On a crop-spraying drone, a light plastic canopy covers the hub and must come off for service by one screw at each of six corners. This part joins the canopy to the hub's upper plate at one corner. Measured from the hub's vertical axis and the plate's top face, two M3 screws can go down through it at 218 mm out and 15 mm to either side, into threads below the plate. The canopy's inner face is 231.3 mm out at a height of 10.4 mm, where its M3 screw enters, and leans inward by 3°. The plate ends at 226 mm. Canopy and radar weigh about 0.55 kg, so a 2 g landing puts some 2 N on each corner. Spray and washing water reach the part; 2,400 are needed a year.

The load is tiny, so the job is to place a thread squarely behind a leaning wall. A strip of 1.5 mm 5052-H32 does this with one bend: the alloy bends without cracking and stands up to spray without a coating. The part is laser cut flat and bent with a 1.5 mm inside radius.

The foot starts 212 mm from the hub's axis and is 40 mm wide, which leaves metal outside both 3.4 mm screw holes. It reaches over the plate's rim, so that the upright stands clear of it. The upright leans 3° like the canopy and lies flat on it.

1.5 mm of sheet is too thin for a useful M3 thread. A 4.2 mm hole takes a clinch nut instead, pressed in from the hub's side. The upright ends 5.5 mm above that hole's centre.

The part in build123d (millimetres):

```python
"""Canopy bracket."""

from math import cos, radians, sin, tan
from build123d import *

ARMS, ARM_STEP = 6, 60
ARM_Z = 458
CLEAR = {3: 3.4, 4: 4.5, 5: 5.5, 6: 6.6}  # holes for screws
HUB_T = 1.5
HUB_H = 40
HUB_ROOF = ARM_Z + HUB_H / 2
HUB_OVER = HUB_ROOF + HUB_T
ROOT_R = 199
ROOT_HOLES, ROOT_DOWELS = [(x, y) for x in (19, -19) for y in (15, -15)], [(11, 15), (-11, -15)]
CANOPY_Z = 429
CANOPY_WALL = 1.5
CANOPY_DRAFT = 3
CANOPY_CORNER = 236
CANOPY_SCREW_H = 61
BRACKET_T, BRACKET_W, BRACKET_HEEL, BRACKET_TIP, CLINCH_HOLE = 1.5, 40, 212, 5.5, 4.2


def turned_by(point, angle):
    return tuple(Vector(*point).rotate(Axis.Z, angle))[:2]


ROOT_SCREWS, ROOT_PINS = ([turned_by((ROOT_R + x, y), k * ARM_STEP) for k in range(ARMS) for x, y in spots] for spots in (ROOT_HOLES, ROOT_DOWELS))


def canopy_plane(reach, height):
    """The canopy's leaning wall at that distance along x from its middle; the plane's z points out."""
    lean = radians(CANOPY_DRAFT)
    return Plane((reach - height * tan(lean), 0, height), x_dir=(0, 1, 0), z_dir=(cos(lean), 0, sin(lean)))


CANOPY_SCREW = canopy_plane(CANOPY_CORNER, CANOPY_SCREW_H)
BRACKET_FACE = Plane(Pos(0, 0, CANOPY_Z - HUB_OVER) * CANOPY_SCREW.offset(-CANOPY_WALL).location)
BRACKET_SCREWS = ROOT_SCREWS[:2]

up, out = BRACKET_FACE.y_dir, BRACKET_FACE.z_dir
tip = BRACKET_FACE.origin + up * BRACKET_TIP
inner_tip = tip - out * BRACKET_T
corner, inner_corner = tip - up * (tip.Z / up.Z), inner_tip - up * ((inner_tip.Z - BRACKET_T) / up.Z)
with BuildPart() as bracket:
    with BuildSketch(Plane.XZ) as side:
        Polygon((BRACKET_HEEL, 0), *[(p.X, p.Z) for p in (corner, tip, inner_tip, inner_corner)], (BRACKET_HEEL, BRACKET_T), align=None)
        for p, r in ((corner, 2 * BRACKET_T), (inner_corner, BRACKET_T)):
            fillet(side.vertices().sort_by_distance((p.X, p.Z))[0], r)
    extrude(amount=BRACKET_W / 2, both=True)
    with Locations(*BRACKET_SCREWS):
        Hole(CLEAR[3] / 2, 2 * BRACKET_T)
    with Locations(BRACKET_FACE):
        Hole(CLINCH_HOLE / 2, 2 * BRACKET_T)

result = bracket.part
```
